Electricians connect the supply of a 0.55 kW, 400 V motor in this box. It sits on the motor's frame, is hosed down and must reach IP55. We build 6,000 motors a year with one box each.

Datum: centre of the floor's underside, x along the motor.
- Frame: a flat 76 mm square pad with M4 threads at (±32.5, ±32.5). A gasket lies between, 1.5 mm thick, to be squeezed to 1.2 mm. The box must be earthed through this joint.
- Earth post of the frame: 9.2 mm across at (-21, 0), rising 11 mm above the datum.
- Six leads come up in two bundles through grommets for 12 mm holes in a 3 mm panel.
- Terminal board: 50 x 32 x 12 mm, two M4 screws 16 mm apart.
- Lid: M4 screws at (±45, ±45), on a rubber gasket 100 mm square outside and 82 mm inside.
- Cable: M20 x 1.5 gland, with a second entry to be opened only if needed.

The box has to be tight, earthed and full of bosses, so it is die cast in A380 with 3 mm walls that lean 1 degree for the die.

Four feet 1.2 mm high surround the frame screws. They limit the gasket's squeeze and touch the pad, so they also earth the box. The earth post comes up through a 12 mm hole, and two more 12 mm holes at (-23, ±17.5) take the grommets. The board stands beside them at x = 12, on two tapped bosses 11 mm high. Their threads stop above the floor's underside.

The sides are 88 mm apart and widen to a 98 mm rim, which gives the lid gasket a land 8 mm wide. On the entries' side the hollow behind their bosses leaves it 6.5 mm. Ears at the corners carry the lid screws, which pass through the gasket.

Both entries sit on one side, 22 mm up, in bosses that thicken the wall to nearly 8 mm for the gland's thread. One is tapped M20 x 1.5. The other is a blind pocket with about 3 mm of metal left, to be drilled out and tapped M20 x 1.5 if it is needed. The pocket is 18.5 mm wide, which is that thread's core hole. At 19 mm it would leave the gland threads only 0.5 mm deep instead of 0.75 mm. The box is 39.5 mm high.

CAD program (build123d, mm):

```python
"""Terminal box."""

from functools import cache
from math import radians, tan
from build123d import *

DRAFT = 1.5


def both(half):
    """A symmetric outline or pattern from its right half."""
    return [*half, *[(-x, y) for x, y in reversed(half)]]


def rect(x0, x1, y0, y1):
    (x0, x1), (y0, y1) = sorted((x0, x1)), sorted((y0, y1))
    return [(x0, y0), (x1, y0), (x1, y1), (x0, y1)]


def square(half):
    return rect(-half, half, -half, half)


PITCHES = {3: 0.5, 4: 0.7, 5: 0.8, 6: 1, 8: 1.25, 10: 1.5, 14: 1.5, 20: 1.5}
CLEAR = {3: 3.4, 4: 4.5, 5: 5.5, 6: 6.6, 8: 8.4, 10: 11}
BOX_THREAD = (4, 10)
BOARD_THREAD = (4, 8)
ENTRY_THREAD = (20, 12)
SQUEEZED = 1.2
BOX_W = 44
BOX_H = 39.5
BOX_T = 3
RIM_W = 49
EAR_W = 51
ENTRY_X, ENTRY_Y, ENTRY_Z, ENTRY_R = 21, -51.1, 22, 19.5  # M20 x 1.5 entries
BOX_SCREWS, LID_SCREWS = square(32.5), square(45)
EARTH, EARTH_H, BOX_FOOT = (-21, 0), 11, 3.4  # the frame's earth post rises through the box, which stands on four metal feet
BOARD_X = 12
BOARD_SCREWS = [(-8, 0), (8, 0)]
GROMMETS, GROMMET_HOLE = [(-23, -17.5), (-23, 17.5)], 12
CUT = Mode.SUBTRACT


def turned(outline):
    """A closed outline of (radius, z), revolved."""
    with BuildPart() as body:
        with BuildSketch(Plane.XZ):
            Polygon(*outline, align=None)
        revolve(axis=Axis.Z)
    return body.part


def rod(r, z0, z1, taper=0):
    """A round from z0 to z1 that narrows by the taper."""
    return turned([(0, z0), (r, z0), (r - abs(z1 - z0) * tan(radians(taper)), z1), (0, z1)])


def drafted(outline, z0, z1, corner=0, taper=DRAFT):
    """A polygon or sketch drawn from z0 to z1, narrowing by the taper."""
    with BuildPart() as body:
        with BuildSketch() as base:
            Polygon(*outline, align=None) if isinstance(outline, list) else add(outline)
            if corner:
                fillet(base.vertices(), corner)
        extrude(amount=abs(z1 - z0))
        if taper:
            draft(body.faces().filter_by(Axis.Z, reverse=True), Plane.XY, taper)
    return Pos(0, 0, z0) * (body.part if z1 > z0 else body.part.mirror(Plane.XY))


def drilled(d, depth):
    """A hole down from z = 0, with the drill's point."""
    tip = -depth - (d / 2 - 0.2) * tan(radians(20))
    return turned([(0, 1), (d / 2, 1), (d / 2, -depth), (0.2, tip), (0, tip)])


def pilot(size, depth):
    """Diameter and depth of the hole under a thread."""
    return round(size - PITCHES[size] + 0.01, 1), depth + 1.6 * PITCHES[size]


def tapped(size, depth):
    return drilled(*pilot(size, depth)) + rod(size / 2, 1, -depth)


def entry_bosses(inset, reach):
    """The two bosses on the box's side, or the hollow behind them."""
    with BuildPart() as entries:
        with BuildSketch(Plane.XZ.offset(BOX_W - 5)):
            r = ENTRY_R - inset
            with Locations((-ENTRY_X, ENTRY_Z), (ENTRY_X, ENTRY_Z)):
                Circle(r)
            Polygon(*both([(ENTRY_X + r + 0.05, ENTRY_Z), (ENTRY_X + r + 0.6, BOX_H)]), align=None)
            Polygon(*rect(-ENTRY_X, ENTRY_X, ENTRY_Z - BOX_T + inset, BOX_H), align=None)
        extrude(amount=15)
        add(drafted(square(reach), BOX_H, 0, taper=1), mode=Mode.INTERSECT)
    return entries.part


@cache
def box_casting():
    with BuildPart() as box:
        add([drafted(square(BOX_W), BOX_H, 0, 5, 1), drafted(square(RIM_W), BOX_H, BOX_H - 3), entry_bosses(0, EAR_W + 1)])
        add([Pos(p) * drafted(square(6), BOX_H, BOX_H - 8, 3) for p in LID_SCREWS])
        add([drafted(square(BOX_W - BOX_T), BOX_H + 1, BOX_T, 2.5, 1), entry_bosses(BOX_T, BOX_W - 0.5)], mode=CUT)
        # bosses for the board, and feet that limit the gasket's squeeze and earth the box
        add([Pos(BOARD_X + x, y) * rod(5, 1, EARTH_H, 3) for x, y in BOARD_SCREWS] + [Pos(p) * rod(BOX_FOOT, 0, -SQUEEZED, 3) for p in BOX_SCREWS])
    return box.part


with BuildPart() as box:
    add(box_casting())
    split(bisect_by=Plane.XZ.offset(-ENTRY_Y), keep=Keep.BOTTOM)
    add(Location((-ENTRY_X, ENTRY_Y, ENTRY_Z), (90, 0, 0)) * rod(ENTRY_THREAD[0] / 2, 1, -ENTRY_THREAD[1]), mode=CUT)
    add(Location((ENTRY_X, ENTRY_Y, ENTRY_Z), (90, 0, 0)) * turned([(0, 1), (9.25, 1), (9.25, -5), (3, -5), (3, -3), (0, -3)]), mode=CUT)  # spare entry, still blind, as wide as its thread's core hole
    add([Pos(BOARD_X + x, y, EARTH_H) * tapped(*BOARD_THREAD) for x, y in BOARD_SCREWS], mode=CUT)
    add([Pos(p) * rod(BOX_THREAD[0] / 2, BOX_H, BOX_H - 9) for p in LID_SCREWS], mode=CUT)
    with Locations(*BOX_SCREWS):
        Hole(CLEAR[4] / 2)
    with Locations(*GROMMETS, EARTH):
        Hole(GROMMET_HOLE / 2)

result = box.part
```
